Each brush roller of a scrubber is driven at one end and runs free at the other. At the free end, a small door carries a fixed axle for the roller's bearing; open the door and the roller can be drawn out. Design that axle.

Datum is the door's inner face. The door is 4 mm stainless sheet with a 20.2 mm hole. The bearing is a sealed 6004 (20 × 42 × 12 mm), whose inner ring lies from 30 to 42 mm inside the datum. An M8 screw with a 24 mm washer holds it from the inner end. The roller's hub turns round the axle from 4 mm inward, with a bore of 28 mm.

The load is 310 N across the axle at the bearing, at 600 rpm, in dirty water. Two per machine, 600 a year.

Dirty water reaches this axle, so I turn it from 304 stainless bar, which also welds to the stainless door. It is round throughout.

The outer end is a 19.9 mm spigot, 4 mm long. It centres the stub in the door's hole and ends flush for the weld. Next comes a 26 mm collar, 30 mm long. One end of it lies flat on the door and keeps the axle square; the other is the shoulder for the bearing's inner ring. In the hub's 28 mm bore the collar leaves a gap of only 1 mm, which keeps coarse grit from the bearing.

The seat is 20 mm in diameter and 11.5 mm long, with an M8 thread 20 mm deep in its end. A seat as wide as the bearing would be too long: a 6004 may be up to 0.12 mm narrower than its nominal 12 mm, and then the washer lands on the axle and leaves the inner ring loose. So the seat ends 41.5 mm inside the datum. Even the narrowest ring, of 11.88 mm, stands 0.38 mm proud of it, and the screw clamps the ring.

Strength is no issue: 310 N × 36 mm = 11 N m, which on the spigot's 773 mm³ is 14 MPa. The bearing and the door's hole set the diameters.

The part in CadQuery (millimetres):

```python
"""Idler stub."""

import cadquery as cq

BEARINGS = {6004: (20, 42, 12), 6206: (30, 62, 16), 6210: (50, 90, 20)}  # ISO 15
IDLER_BEARING_Z = -42
SEAT_SHORT = 0.5  # the seat ends short of the inner ring's face, so that the screw clamps the ring
DOOR_T = 4

end, shoulder = IDLER_BEARING_Z + SEAT_SHORT, IDLER_BEARING_Z + BEARINGS[6004][2]

stub = (
    cq.Workplane("XY", origin=(0, 0, end))
    .circle(20 / 2)
    .extrude(shoulder - end)
    .faces("<Z")
    .edges()
    .chamfer(0.5)
    .faces(">Z")
    .workplane()
    .circle(26 / 2)
    .extrude(-shoulder)
    .faces(">Z")
    .workplane()
    .circle(19.9 / 2)
    .extrude(DOOR_T)
    .faces(">Z")
    .edges()
    .chamfer(0.5)
    .faces("<Z")
    .workplane()
    .hole(8, 20)
)

result = stub
```
